Wanted: the rotating housing of a drone's outer-rotor motor. It joins magnets, shaft and propeller. z runs outward along the axis from the outer bearing's end face.

- Bearing: the inner ring for the 20 mm shaft ends at z = 0; its fixed housing, 48 mm across, ends there too.
- Shaft: has a 25 mm head whose shoulder sits at z = 28.5.
- Magnet ring: 165 mm outside, z = -24 to -4, with 0.5 mm of air to the stator.
- Winding: reaches z = -1, out to 75 mm radius.
- Fixed base: 162 mm across, up to z = -31.
- Propeller clamp: flat on z = 32, with four M6 screws on a 30 mm square.
- Fan: 178 mm across, seated at z = 5 from 71 mm radius outward, with four M3 screws at 76 mm radius. It must draw air off the winding.

Peak torque is 32 N m; thrust is 340 N, outward on half the motors and inward on the others. Speed reaches 3,100 rpm. 160,000 a year.

At this volume a thin-webbed cup is a die casting, in A380, with the fits turned afterwards from about 0.5 mm of stock. The magnet seat (165.1 mm), the shaft's bore and the faces need it, because the air gap is only 0.5 mm.

Torque goes from the magnets through the web to the four M6 screws, 21 mm from the axis, at about 380 N each. The shaft's press fit carries none of it. Outward thrust lifts the hub against the shaft's head; inward thrust presses the hub's lower face on the bearing ring.

The web starts 1 mm above the bearing housing and 2 mm above the winding. It is only 2.4 mm thick, so eight ribs fall from the hub toward the rim and keep the cup from tilting into the stator. Between them, eight 30 mm holes let the fan draw air off the winding. The rim thickens to 4 mm under the fan.

CAD program (CadQuery, mm):

```python
"""Motor bell. The outer bearing's end face, the brief's z = 0, lies at z = 44 here."""

import math
import cadquery as cq

DRAFT = 1.5
STOCK = 0.5
STACK = 16
STACK_Z = 22
RING_D = 165
RING_H = 20
BELL_D, BELL_Z, WEB_Z, WEB_TOP, HUB_TOP = 170, 17.5, 45, 49, 76
SHAFT_D = 20
SHAFT_HEAD_D = 25
SHAFT_NECK = 72.5
BEARING_W = 12
BEARING_Z = (-8, 32)
FAN_D = 178
FAN_SCREW_R = 76
CLAMP_SCREW = 15


def tan(degrees):
    return math.tan(math.radians(degrees))


def polar(r, degrees):
    return (r * math.cos(math.radians(degrees)), r * math.sin(math.radians(degrees)))


def around(count, first=0):
    return [first + 360 * k / count for k in range(count)]


def corners(x, y):
    return [(x, y), (-x, y), (-x, -y), (x, -y)]


def level(z):
    """A horizontal workplane at height z."""
    return cq.Workplane("XY", origin=(0, 0, z))


def pegs(points, z, d, length, draft=DRAFT):
    """Round bosses or core pins, d across at their foot; a negative length points down."""
    height = abs(length)
    peg = cq.Solid.makeCone(d / 2, d / 2 - height * tan(draft), height, cq.Vector(0, 0, 0), cq.Vector(0, 0, length))
    return level(z).pushPoints(points).eachpoint(peg, True)


PITCH = {3: 0.5, 6: 1}


def tapped(points, z, d, length):
    """Tools for tapped holes going down from z. d: the thread's size; length: the tapped depth."""
    return (
        level(z)
        .pushPoints(points)
        .circle(d / 2)
        .extrude(-length)
        .pushPoints(points)
        .circle((d - PITCH[d]) / 2)
        .extrude(-(length + 3 * PITCH[d]))
    )


HUB_SCREWS = corners(CLAMP_SCREW, CLAMP_SCREW)
FAN_SCREWS = [polar(FAN_SCREW_R, a) for a in around(4)]
BEARING_TOP = BEARING_Z[1] + BEARING_W
RING_TOP = STACK_Z + (STACK + RING_H) / 2
machined = True

skirt, seat, rim, s = BELL_D / 2, RING_D / 2 + 0.05, FAN_D / 2 - 0.5, STOCK

# Turned body, with its three inside corners rounded
bell = (
    cq.Workplane("XZ")
    .polyline([
        (9.2, WEB_Z), (9.3, BEARING_TOP - s), (12.9, BEARING_TOP - s), (13.2, WEB_Z),
        (80.7, WEB_Z), (81, RING_TOP - s), (seat - 0.8, RING_TOP - s), (seat - 0.3, BELL_Z),
        (skirt - 0.5, BELL_Z), (skirt, WEB_Z), (rim + s, WEB_Z), (rim + 0.3, WEB_TOP),
        (71, WEB_TOP), (69, WEB_TOP - 1.6), (15.2, WEB_TOP - 1.6),
        (14.7, HUB_TOP + s), (9.7, HUB_TOP + s),
    ])
    .close()
    .revolve(360, (0, 0, 0), (0, 1, 0))
    .edges("%CIRCLE")
    .filter(lambda e: round(e.radius(), 3) in (15.2, 80.7, skirt))
    .fillet(1)
)

# Screw bosses and spokes
foot = WEB_Z + 1
bell = bell.union(pegs(HUB_SCREWS, foot, 13.4, HUB_TOP + s - foot, 1))

above = cq.Workplane(cq.Plane(origin=(70, 0, WEB_TOP - 0.5), xDir=(46, 0, -14), normal=(14, 0, 46)))
spoke = (
    level(foot)
    .center((13 + 70) / 2, 0)
    .rect(70 - 13, 3.2)
    .extrude(62 - foot, taper=1)
    .cut(above.rect(200, 20).extrude(50))
)
for a in around(8):
    bell = bell.union(spoke.rotate((0, 0, 0), (0, 0, 1), a))

# Blocks between the hub and the screw bosses
block = (
    level(foot)
    .center((12.5 + 21) / 2, 0)
    .rect(21 - 12.5, 10.8)
    .extrude(HUB_TOP + s - foot, taper=1)
)
for a in around(4, 45):
    bell = bell.union(block.rotate((0, 0, 0), (0, 0, 1), a))

# Web windows and cored screw holes
bell = (
    bell
    .cut(pegs([polar(52, a) for a in around(8, 22.5)], WEB_TOP, 30, -5, 3))
    .cut(pegs(HUB_SCREWS, WEB_Z, 7.4, 14))
    .cut(pegs(HUB_SCREWS, HUB_TOP + s, 4.5, -13))
)

if machined:
    bell = (
        bell
        .cut(level(RING_TOP).circle(seat).extrude(-30))
        .cut(level(40).circle((SHAFT_D - 0.04) / 2).extrude(40))
        .cut(level(BEARING_TOP).circle(15).extrude(-2))
        .cut(level(HUB_TOP).circle(30).extrude(2))
        .cut(level(SHAFT_NECK).circle((SHAFT_HEAD_D + 0.4) / 2).extrude(5))
        .cut(level(40).circle(95).circle(rim).extrude(12))
        .cut(tapped(HUB_SCREWS, HUB_TOP, 6, 15))
        .cut(tapped(FAN_SCREWS, WEB_TOP, 3, 5.2))
    )

result = bell
```
